Design the chassis-side plate of a crawler's track pontoon; we need 24 a year, for left and right. Datum: midway between the track's axles, x rearward, y up, in mm.

- Drive pod at (432, 0): 118 mm spigot, eight M5 screws on a 134 mm circle.
- Idler block: tongue 44 x 32, its centre sliding from x = -448 to -392 at y = 0. Its screw anchor: M6 at (-500, ±17).
- Cross bars with M8 ends: (±240, ±115) and (±90, -115).
- Chassis lugs: pairs of M8, 32 apart upright, centred on (±270, -59) and (±270, 82).
- Battery runners, 8 mm ends: (±150, ±84.5). The battery's lead leaves at (-190, 0).
- M6 screws into this plate: anodes (-335, 10), (10, 100); plug guard (432 ±112, 22 ±16). M5 for cable clips: (205, 31), (205, -1).

The belt's inner face runs 150 mm from the axle centres. Belt pull squeezes the plate lengthwise with 1.3 kN. Sand must get out.

Everything mounts on flat faces, so I laser-cut 6 mm 6061-T6 plate, then drill and tap it. Hard anodising follows, with the threads plugged: it insulates, and the zinc anodes protect the plate only if their screws meet bare metal.

The plate is 276 mm high, which leaves 12 mm to the belt above and below. Its rear end is round about the drive axle. Square front corners would reach 160 mm from the idler's centre and hit the belt, so they have a 100 mm radius.

Two openings of 160 x 130 mm let sand fall out, and the front one passes the battery's lead. Beside the front one, at the runners' holes, 130 x 6 mm of metal remains, so 1.3 kN means only about 1.7 MPa.

The idler's slot is 100 x 32.4 mm: the tongue's length plus 56 mm of travel. The pod's hole is 118.4 mm, so the spigot centres the pod and the screws only hold it. All holes and threads go straight through, with no countersinks, so the same plate serves both pontoons.

CAD program (FreeCAD, mm):

```python
"""Inner plate."""

import math
import FreeCAD as App
import Part
from FreeCAD import Vector

AXLE_Z = 178
PITCH, PITCHES, TEETH = 64, 42, 15
WHEELBASE = (PITCHES - TEETH) * PITCH / 2
AXLE_Y = WHEELBASE / 2
PLATE_T = 6
PLATE_R = 138
PLATE_FRONT = -512
SPACER_Y, ROAD_Y, SPACER_W = 240, 90, 115
SPACERS = [(y, w) for y in (-SPACER_Y, SPACER_Y) for w in (-SPACER_W, SPACER_W)]
ROAD_AXLES = [(y, -SPACER_W) for y in (-ROAD_Y, ROAD_Y)]
SLIDE_TRAVEL = 40
SLIDE_SPARE = 16
TONGUE_L = 44
TONGUE_W = 32
ANCHOR_L = 24
ANCHOR_PITCH = 34
ANCHOR_Y = PLATE_FRONT + ANCHOR_L / 2
LUG_T = 27
LUG_PITCH = 32
LUG_PLAY = 0.5
ANODES = [(-335, 10), (10, 100)]
WASHOUTS = [(-150, 5), (60, 0)]  # openings that let sand out and the battery lead in
LEAD_CLIPS = [(205, 18), (205, -14)]  # motor lead, encoder lead
POD_SCREW_R = 67
POD_SCREWS = 8
CAP_D = 118
FENDER_W = 22
FENDER_PITCH = (224, 32)
BATTERY_ROOM = (440, 136)
BATTERY_WALL = 8
RUNNER_D, RUNNER_END_D, RUNNER_Y = 16, 8, 150
RUNNER_W = BATTERY_ROOM[1] / 2 + BATTERY_WALL + RUNNER_D / 2 + 0.5
CROSS_Y = 290
CROSS_T = 12
CROSS_IN = CROSS_Y - CROSS_T / 2
PIN_ZS = (119, 260)


def ring(radius, count, start=0):
    return [(radius * math.cos(a), radius * math.sin(a)) for a in (math.radians(start + 360 * k / count) for k in range(count))]


def corners(dx, dy):
    return [(x, y) for x in (-dx / 2, dx / 2) for y in (-dy / 2, dy / 2)]


def drill(shape, places, d):
    return shape.cut([Part.makeCylinder(d / 2, PLATE_T, Vector(x, y, 0)) for x, y in places])


def rounded_box(x, y, dx, dy, r):
    box = Part.makeBox(dx, dy, PLATE_T, Vector(x - dx / 2, y - dy / 2, 0))
    return box.makeFillet(r, [e for e in box.Edges if e.BoundBox.ZLength > PLATE_T / 2])


LUGS = [(s * (CROSS_IN - LUG_PLAY - LUG_T / 2), z - AXLE_Z) for s in (-1, 1) for z in PIN_ZS]
LUG_SCREWS = [(y, w + s * LUG_PITCH / 2) for y, w in LUGS for s in (-1, 1)]
ANCHOR_SCREWS = [(ANCHOR_Y, s * ANCHOR_PITCH / 2) for s in (-1, 1)]
RUNNERS = corners(2 * RUNNER_Y, 2 * RUNNER_W)
POD_HOLES = ring(POD_SCREW_R, POD_SCREWS, 180 / POD_SCREWS)
FENDER_SCREWS = [(AXLE_Y + y, FENDER_W + w) for y, w in corners(*FENDER_PITCH)]
CLIP_ARM = 13  # a P-clip's screw from its cable


def side_plate():
    r = 100
    x, y = PLATE_FRONT + r, PLATE_R - r  # centre of the upper front corner
    d = r * math.sqrt(0.5)
    outline = [
        Part.LineSegment(Vector(x, -PLATE_R, 0), Vector(AXLE_Y, -PLATE_R, 0)),
        Part.Arc(Vector(AXLE_Y, -PLATE_R, 0), Vector(AXLE_Y + PLATE_R, 0, 0), Vector(AXLE_Y, PLATE_R, 0)),
        Part.LineSegment(Vector(AXLE_Y, PLATE_R, 0), Vector(x, PLATE_R, 0)),
        Part.Arc(Vector(x, PLATE_R, 0), Vector(x - d, y + d, 0), Vector(PLATE_FRONT, y, 0)),
        Part.LineSegment(Vector(PLATE_FRONT, y, 0), Vector(PLATE_FRONT, -y, 0)),
        Part.Arc(Vector(PLATE_FRONT, -y, 0), Vector(x - d, -y - d, 0), Vector(x, -PLATE_R, 0)),
    ]
    plate = Part.Face(Part.Wire([c.toShape() for c in outline])).extrude(Vector(0, 0, PLATE_T))
    plate = plate.cut(rounded_box(-AXLE_Y + (SLIDE_TRAVEL - SLIDE_SPARE) / 2, 0, TONGUE_L + SLIDE_TRAVEL + SLIDE_SPARE, TONGUE_W + 0.4, 4))
    plate = drill(plate, SPACERS + ROAD_AXLES, 9)
    plate = drill(plate, ANCHOR_SCREWS, 6.6)
    return drill(plate, RUNNERS, RUNNER_END_D)


def make_inner_plate():
    plate = side_plate()
    plate = plate.cut([rounded_box(x, y, 160, 130, 30) for x, y in WASHOUTS])
    plate = drill(plate, [(AXLE_Y, 0)], CAP_D + 0.4)
    plate = drill(plate, [(AXLE_Y + x, y) for x, y in POD_HOLES], 5.5)
    plate = drill(plate, LUG_SCREWS, 8.4)
    plate = drill(plate, ANODES + FENDER_SCREWS, 6)  # M6
    return drill(plate, [(y, w + CLIP_ARM) for y, w in LEAD_CLIPS], 5)  # M5


result = make_inner_plate()
Part.show(result)
```
